Service crews need the locking symbols and part number where they look first, on top of a heatsink's fins. The surface is three fin packs side by side, 73.8 mm across in all, with flat tops 70 mm long on the outer packs and longer in the middle; it can reach 85 °C, air rushes past its edges, and a shroud passes 0.6 mm above the fins.

The label is white polyester film, 0.1 mm thick, so it takes little of the 0.6 mm under the shroud and stands the 85 °C. It is glued to the fin tops.

At 68 mm across it reaches onto all three packs and stops 2.9 mm short of the outer edges. At 50 mm long it stays 10 mm inside the flat tops of the outer packs at each end, so no edge hangs free in the air stream. The 1 mm corner radii leave no sharp point to lift, and a steel-rule die cuts them as easily as square ones.

The model, in FreeCAD:

```python
"""Label."""

import FreeCAD as App
import Part
from FreeCAD import Vector

LABEL_W, LABEL_L, LABEL_T, LABEL_R = 68, 50, 0.1, 1

label = Part.makeBox(LABEL_W, LABEL_L, LABEL_T, Vector(-LABEL_W / 2, -LABEL_L / 2, 0))
corners = [
    e for e in label.Edges
    if abs(e.Vertexes[0].Z - e.Vertexes[1].Z) > LABEL_T / 2
]
result = label.makeFillet(LABEL_R, corners)

Part.show(result)
```
